In a robot's leg drive, three small gears circle a central pinion. Each needs an axle on the plate that carries them. Heights are in mm along the drive's axis.

- The carrier plate lies from 34.4 to 39.4. It has a 7.97 mm through hole for each axle.
- The gear lies from 39.5 to 47.5. It turns on a needle bearing 8 mm long, 8 mm inside and 12 mm outside, whose rollers run directly on the axle.
- The axle must also keep the gear from drifting off the plate.
- Another part turns at a different speed in front of the plate, with its face at 34.0. The motor's rotor passes behind, with its face at 49.0.
- The gear puts up to 960 N sideways on its axle, and turns on it at up to 1,720 rpm, in grease.
- Yearly need: 600.

The rollers need a hard, ground track, so the pin is turned from 16MnCr5, case-hardened and ground to 8 mm. It is pressed into the plate and stands out on one side only. The load acts 4.1 mm from the plate: 960 N × 4.1 mm = 3.9 N m, which bends the 8 mm section at 78 MPa. A second support behind the gear is not needed, and there would be little room for one.

A head 14 mm across and 1 mm thick retains the gear. It laps the 12 mm bearing by 1 mm all round. Its underside is at 47.6, which gives the gear 0.2 mm of end play between head and plate. Its top is at 48.6, 0.4 mm clear of the rotor.

The foot stops at 34.6, 0.2 mm inside the plate, so it can't touch the part turning in front. That leaves 4.8 mm in the hole: a 0.3 mm chamfer that leads the foot in, and 4.5 mm of press fit.

CAD program (build123d, mm):

```python
"""Input planet pin."""

from build123d import *

def joined(arcs):
    """The face inside corners (one point) and arcs (three points), with lines between them."""
    edges = []
    for arc, following in zip(arcs, arcs[1:] + arcs[:1]):
        if len(arc) == 3:
            edges.append(Edge.make_three_point_arc(*arc))
        if (following[0] - arc[-1]).length > 1e-6:
            edges.append(Edge.make_line(arc[-1], following[0]))
    return Face(Wire(edges))


def turned(*profile, on=Plane.XY, mode=Mode.ADD):
    """Revolves a profile of (diameter, z) about the normal of a plane; a third number is a chamfer."""
    points, corners = [Vector(c[0] / 2, c[1]) for c in profile], []
    for k, (corner, p) in enumerate(zip(profile, points)):
        neighbours = points[k - 1], points[(k + 1) % len(points)]
        corners += [(p + (q - p).normalized() * corner[2],) for q in neighbours] if len(corner) > 2 else [(p,)]
    revolve(on * (Plane.XZ * joined(corners)), Axis(on.origin, on.z_dir), mode=mode)


INPUT_CARRIER = (34.4, 39.4)
INPUT_GEARS = (39.5, 47.5)

foot, neck = INPUT_CARRIER[0] + 0.2, INPUT_GEARS[1] + 0.1
with BuildPart() as part:
    turned((0, foot), (8, foot, 0.3), (8, neck), (14, neck), (14, neck + 1, 0.3), (0, neck + 1))

result = part.part
```
